Background: a cylinder that works a grapple jaw is pinned between two lugs under the frame. Design that lug; 600 are used a year. Datum: the pin's axis.

- A horizontal disc lies 91 mm above. An upright web stands 175 mm behind and reaches 44 mm below the axis.
- The cylinder's eye is 110 mm wide. The lug's inner face is 57 mm from the eye's middle.
- The pin sits in a boss with an 84 mm spigot, 25 mm long, that goes through the lug.
- Push per lug: 73 kN. Its direction swings from nearly level, towards the web, to straight up as the jaw closes.
- Pull per lug when opening: 46 kN, the opposite way.
- Outdoor use, with mud and shock.

The push always points into the corner between web and disc, so the plate fills that corner and is welded along both. It meets the disc over 210 mm and the web over 135 mm. Whichever way the cylinder leans, there is a seam across the force.

I cut it by laser from 25 mm S355, the length of the boss's spigot. The hole is 84.6 mm, so the boss drops in despite the scatter of the cut and can be bored in line later.

The free edge curves round the hole at 65 mm radius. It leaves 28 mm of plate below the hole and about 18 mm in front. Only the pull loads the front: 46 kN / (2 × 18 × 25 mm²) = 51 MPa in shear, before counting the welded boss. The lower edge runs back almost straight to the foot of the web.

The model, in build123d:

```python
"""Cylinder lug."""

from build123d import *

HINGE_X, HINGE_Z = 98, 1059  # each jaw hinge, from the slew axis and the floor
BASE_PIN = (227, 101)  # cylinder's base pin, from the hinge
CUT_PLAY = 0.6
DISC_Z = 1251
CHEEK_T = 25
WEB_X = 150
WEB_DEEP = 135
LUG_R = 70
LUG_BOSS = (100, 40, 84, CHEEK_T)


def outline(*corners):
    """A face through corners (x, y) or (x, y, radius)."""
    if sum(a[0] * b[1] - b[0] * a[1] for a, b in zip(corners, corners[1:] + corners[:1])) < 0:
        corners = corners[::-1]
    with BuildSketch() as sketch:
        with BuildLine():
            FilletPolyline(*[c[:2] for c in corners], radius=[c[2] if len(c) > 2 else 0 for c in corners], close=True)
        make_face()
    return sketch.sketch


top, back = DISC_Z - HINGE_Z - BASE_PIN[1], WEB_X - HINGE_X - BASE_PIN[0]
with BuildPart() as part:
    with BuildSketch():
        add(outline((back, top), (back, top - WEB_DEEP), (-LUG_R / 2, -LUG_R, 100), (LUG_R + 14, -LUG_R, LUG_R - 5), (LUG_R / 2, top)))
        Circle((LUG_BOSS[2] + CUT_PLAY) / 2, mode=Mode.SUBTRACT)
    extrude(amount=CHEEK_T)

result = part.part
```
